An operator turns a cabinet switch with this, then pulls it off and takes it away. It must go on in one position only, by feel.

The hub it fits stands 11 mm out from a 29 mm collar, whose face is 9 mm from the cabinet wall. The hub is 18 mm at the root, with seven teeth 3.5 mm wide to 22 mm diameter, spaced at 45 degrees. In the eighth place, opposite the arm, is a flat 6 mm wide. A sprung 3 mm ball stands 0.9 mm out of that flat, 6 mm from the collar, to hold the handle on.

Swing is 45 degrees either way. Maximum reach is 180 mm from the shaft. A gloved hand needs 25 mm between grip and wall. Design for 180 N at 135 mm from the shaft, against a solid stop. Indoor use, 20,000 a year; it should not conduct.

PA6-GF30 insulates the hand and is stiff enough for a lever. Injection moulding forms the socket and grip in one shot.

The arm leans out 15 degrees, which leaves about 28 mm to the wall where the grip begins and 41 mm at 135 mm. Reach is 158 mm. The parting follows the leaning arm, and recesses from both sides leave an I-section with 3 mm walls.

The arm is 24 mm wide and 9.5 mm thick. Beside the eye the moment is 180 N x 0.12 m = 21.6 N m; with a section modulus of about 650 mm³ that is 33 MPa. The grip widens to 34 mm, behind a small ridge. The eye's wall over the teeth is 3.4 mm, but only 2.4 mm over the tooth that faces the arm, where the recesses begin, and about 1.3 mm there at the socket's mouth. It is loaded harder and needs testing.

The socket copies the spline with 0.1 mm play, including the flat, so it fits one way only. Its mouth opens by 1 mm all round to guide teeth and ball. Further in, a ramp lets the ball hold the handle yet yield to a pull.

The part in build123d (millimetres):

```python
"""Handle."""

from math import cos, radians, sin
from build123d import *

DRAFT = 1
FIT = 0.1
SPLINE_ROOT, SPLINE_D, TOOTH_W, TOOTH_PITCH, BALL_FLAT = 18, 22, 3.5, 45, 6
PLUNGER_AT = 6
BALL_D = 3
BALL_OUT = 0.9
REACH, LEAN, KNEE = 160, 15, 6  # its tip is parallel to the shaft, so that it leaves the mould
EYE_D, EYE_T, ARM_W, ARM_T, GRIP_W, GRIP_T = 29, 11, 24, 9.5, 34, 17
GUARD_AT, GUARD_T, GUARD_OUT = 79, 2.5, 1.2
HANDLE_WALL, HANDLE_HOLE, HANDLE_HOLES = 3, 5, (50, 104, 122)
LEAD_IN, LEAD_IN_L = 1, 1.8  # all round the socket's mouth, for the teeth and the ball


def polar(r, angle):
    return r * cos(radians(angle)), r * sin(radians(angle))


def mirrored(corners, sx=-1, sy=1):
    """Half an outline, closed by its mirror image."""
    return corners + [(sx * x, sy * y, r) for x, y, r in reversed(corners)]


def outline(corners):
    """A face through corners (x, y, radius)."""
    with BuildSketch() as sketch:
        with BuildLine():
            Polyline([c[:2] for c in corners], close=True)
        make_face()
        for x, y, r in corners:
            if r:
                fillet(sketch.vertices().sort_by_distance((x, y, 0))[0], r)
    return sketch.sketch


def drafted(sketch, z0, z1, angle=DRAFT):
    """The sketch at z0, drawn to z1 and narrowing on its way."""
    with BuildPart() as prism:
        with BuildSketch(Plane.XY.offset(z0)):
            add(sketch)
        extrude(amount=z1 - z0)
        sides = [face for face in prism.faces() if abs(face.normal_at().Z) < 0.5]
        solids = [solid.draft([f for f in sides if f in solid.faces()], Plane((0, 0, z0), z_dir=(0, 0, z1 - z0)), angle) for solid in prism.solids()]
    return Part(solids)


def spline(play=0):
    """Seven teeth; the ball's flat takes the place of the eighth, so the handle goes on one way only."""
    root, ahead = SPLINE_ROOT / 2 + play, (Align.MIN, Align.CENTER)
    with BuildSketch() as section:
        Circle(root)
        for angle in range(TOOTH_PITCH - 180, 180, TOOTH_PITCH):
            Rectangle(SPLINE_D / 2 + play, TOOTH_W + 2 * play, rotation=angle, align=ahead)
        Rectangle(root, BALL_FLAT + 2 * play, rotation=180, align=ahead)
        fillet(section.vertices().filter_by(lambda v: Vector(v).length > SPLINE_D / 2), 0.6 + play)
    return section.sketch


ARM = Plane((KNEE, 0, EYE_T / 2), x_dir=(cos(radians(LEAN)), 0, sin(radians(LEAN))), z_dir=(-sin(radians(LEAN)), 0, cos(radians(LEAN))))


def along(radius):
    """The place on the leaning arm that lies at this radius from the shaft."""
    return (radius - KNEE) / cos(radians(LEAN))


guard, tip, wall = along(GUARD_AT), along(REACH - 2), HANDLE_WALL
arm, grip, proud = ARM_W / 2, GRIP_W / 2, GUARD_OUT
plan = [(tip, 0, 60)] + mirrored([(tip - 2, grip, 5), (guard, arm, 0), (0, arm, 0)], 1, -1)
side = mirrored([(-wall, ARM_T / 2, 0), (guard, ARM_T / 2, 0), (tip + wall, GRIP_T / 2, 0)], 1, -1)
band = mirrored([(guard - GUARD_T / 2, arm + proud, 0.8), (guard + GUARD_T / 2, arm + proud, 0.8)], 1, -1)
arm_recess = mirrored([(along(SPLINE_D / 2 + 2.5), arm - wall, 1.5), (guard - GUARD_T / 2 - 0.5, arm - wall, 4)], 1, -1)
grip_recess = mirrored([(guard + GUARD_T / 2 + 0.5, arm - wall, 4), (tip - 2 - wall, grip - wall - 0.5, 3)], 1, -1)
with BuildSketch() as eye:
    Circle(EYE_D / 2)
    add(outline(mirrored([(0, EYE_D / 2, 0), (KNEE, EYE_D / 2, 1)], 1, -1)))
with BuildPart() as handle:
    for way in (1, -1):
        extrude(ARM * outline(plan), GRIP_T, dir=(0, 0, way), taper=DRAFT)
    extrude(ARM.location * Rot(90, 0, 0) * outline(side), GRIP_W, both=True, mode=Mode.INTERSECT)
    for way in (1, -1):
        extrude(ARM * outline(band), ARM_T / 2 + proud, dir=(0, 0, way), taper=DRAFT)
        add(drafted(eye.sketch, EYE_T / 2, EYE_T / 2 * (1 + way)))
        for recess in (arm_recess, grip_recess):
            floor = Pos(0, 0, way * wall / 2) * (ARM * outline(recess))
            hollow = extrude(floor, GRIP_T, dir=(0, 0, way), taper=-DRAFT, mode=Mode.PRIVATE).solid()
            add(hollow.fillet(0.8, hollow.faces().sort_by_distance(floor.center())[0].edges()), mode=Mode.SUBTRACT)
    with Locations([(r, 0) for r in HANDLE_HOLES]):
        Cylinder(HANDLE_HOLE / 2, REACH, mode=Mode.SUBTRACT)
    with BuildSketch():
        add(spline(FIT))
    extrude(amount=2 * EYE_T, mode=Mode.SUBTRACT)
    loft([spline(FIT + LEAD_IN), Pos(0, 0, LEAD_IN_L) * spline(FIT)], ruled=True, mode=Mode.SUBTRACT)
    x, z = polar(BALL_D / 2, 225)
    x, z = x + BALL_D / 2 - BALL_OUT - SPLINE_ROOT / 2, z + PLUNGER_AT
    with BuildSketch(Plane.XZ):  # the ball rests on this ramp
        Polygon((x + 1, z - 1), (x + 1, 2 * EYE_T), (x - 1, 2 * EYE_T), (x - 1, z + 1), align=None)
    extrude(amount=BALL_D / 2 + 0.5, both=True, mode=Mode.SUBTRACT)

result = handle.part
```
